Three gearboxes in a floor robot, for its side brush and two mop pads, need a lid that also carries the outer ends of the shafts; the worst tooth force on the output is 49 N, midway at z 12.3. Taking the output axis as origin and z from the motor's face, the case's rim lies at z 15.4 and follows a band round circles of radius 18.3 at (0, 0), 13.6 at (36.0, −4.1) and 15.3 at (33.3, 11.2), with pilot holes for 2.2 mm screws at (13.6, 19.4), (10.6, −15.5) and (41, −13.3). Pins of 2 mm end at z 17, at (33.3, 11.2) with a gear up to z 9.4 and at (20, 0) with one up to z 14.8, a 12 × 15 × 4 mm bush starts at z 15.4 with its mate centred at z −0.4, and hair and damp must stay out of 180,000 boxes a year.

The bush here takes 49 × 12.7 / 17.8 = 35 N, since the output gear lies nearer to it than to its mate. Glass-filled PA6 keeps that seat in line with the case. One moulding serves all three boxes.

The plate is 1.6 mm thick and follows the rim's outline, which is wide enough to seat all three screw heads. The bush presses into a 14.91 mm seat, 4 mm deep, which stands out from the plate and ends in a 1 mm lip that holds the bush in.

Both pins slip into 2.04 mm holes, so the lid goes on without force. The holes end blind under small caps, 0.2 mm past the pins, which keeps dirt out.

Inside, a boss comes down to the end of each gear and leaves it 0.15 mm. The one at (33.3, 11.2) is 5.85 mm long, because that gear ends low, and it also holds its pin near the load.

The part in OpenSCAD (millimetres):

```openscad
// Gear cover.

$fn = 96;
eps = 0.01;

DRAFT = 0.5;
LEAD_IN = 0.3;
// ST2.2 pan head, thread-forming
SMALL_CLEAR = 2.4;
SMALL_BOSS = 4.6;
PINION = [0.5, 12, 0.3];
FIRST_WHEEL = [0.5, 50, -0.3];
FIRST_PINION = [0.6, 12, 0.3];
SECOND_WHEEL = [0.6, 46, -0.3];
LAST_PINION = [0.8, 12, 0.3];
UPRIGHT_OUTPUT = [0.8, 38, -0.3];
LAYER_2 = [5.6, 9.4];
LAYER_3 = [9.8, 14.8];
CASE_WALL = 1.8;
CASE_RIM = 15.4;
CASE_TOP = 17;
GEAR_PIN = 2;
OUTER_BUSH = [12, 15, 4];  // inside, outside, long

function apart(a, b) = a[0] * (a[1] + b[1]) / 2;
function polar(r, angle, about = [0, 0]) = about + r * [cos(angle), sin(angle)];

FIRST_AT = apart(PINION, FIRST_WHEEL);
OUTPUT = [0, 0];
UPRIGHT_SECOND = [apart(LAST_PINION, UPRIGHT_OUTPUT), 0];
UPRIGHT_FIRST = polar(apart(FIRST_PINION, SECOND_WHEEL), 40, UPRIGHT_SECOND);
UPRIGHT_MOTOR = polar(FIRST_AT, -80, UPRIGHT_FIRST);
// centre and radius
CIRCLES = [[OUTPUT, 16.5], [UPRIGHT_MOTOR, 11.8], [UPRIGHT_FIRST, 13.5]];
SCREWS = [[13.6, 19.4], [10.6, -15.5], [41, -13.3]];

module discs(d, points = [[0, 0]]) {
    for (p = points) translate(p) circle(d = d);
}

// The outline of a band laid round circles.
module wrapped(circles, grow = 0) {
    hull()
        for (c = circles) translate(c[0]) circle(c[1] + grow, $fn = 192);
}

// A round boss from the root at z0 to the free end at z1; it narrows on the way by the draft.
module pad(d, z0, z1, at = [0, 0]) {
    root = z0 - sign(z1 - z0) * eps;
    tip = d / 2 - abs(z1 - z0) * tan(DRAFT);
    translate(at)
        rotate_extrude()
            polygon([[0, root], [d / 2, root], [d / 2, z0], [tip, z1], [0, z1]]);
}

// A hole from its mouth at z0, with a lead-in chamfer.
module bore(d, z0, z1, at = [0, 0], lead = LEAD_IN) {
    way = sign(z1 - z0);
    mouth = d / 2 + lead;
    translate(at)
        rotate_extrude()
            polygon([[0, z0 - way * eps], [mouth, z0 - way * eps], [mouth, z0],
                     [d / 2, z0 + way * lead], [d / 2, z1], [0, z1]]);
}

module gear_cover() {
    outside = OUTER_BUSH[1];
    long = OUTER_BUSH[2];

    difference() {
        union() {
            translate([0, 0, CASE_RIM])
                linear_extrude(CASE_TOP - CASE_RIM) {
                    wrapped(CIRCLES, CASE_WALL);
                    discs(SMALL_BOSS + 0.6, SCREWS);
                }
            for (p = [UPRIGHT_FIRST, UPRIGHT_SECOND])
                pad(4.4, CASE_TOP, CASE_TOP + 1.4, p);
            pad(4.4, CASE_RIM, LAYER_2[1] + 0.15, UPRIGHT_FIRST);
            pad(4.4, CASE_RIM, LAYER_3[1] + 0.15, UPRIGHT_SECOND);
            pad(outside + 3.6, CASE_TOP, CASE_RIM + long + 1, OUTPUT);
        }
        bore(GEAR_PIN + 0.04, LAYER_2[1] + 0.15, CASE_TOP + 0.2, UPRIGHT_FIRST);
        bore(GEAR_PIN + 0.04, LAYER_3[1] + 0.15, CASE_TOP + 0.2, UPRIGHT_SECOND);
        bore(outside - 0.09, CASE_RIM, CASE_RIM + long, OUTPUT);
        translate([0, 0, CASE_RIM - 1])
            linear_extrude(7) {
                discs(OUTER_BUSH[0] + 0.8, [OUTPUT]);
                discs(SMALL_CLEAR, SCREWS);
            }
    }
}

gear_cover();
```
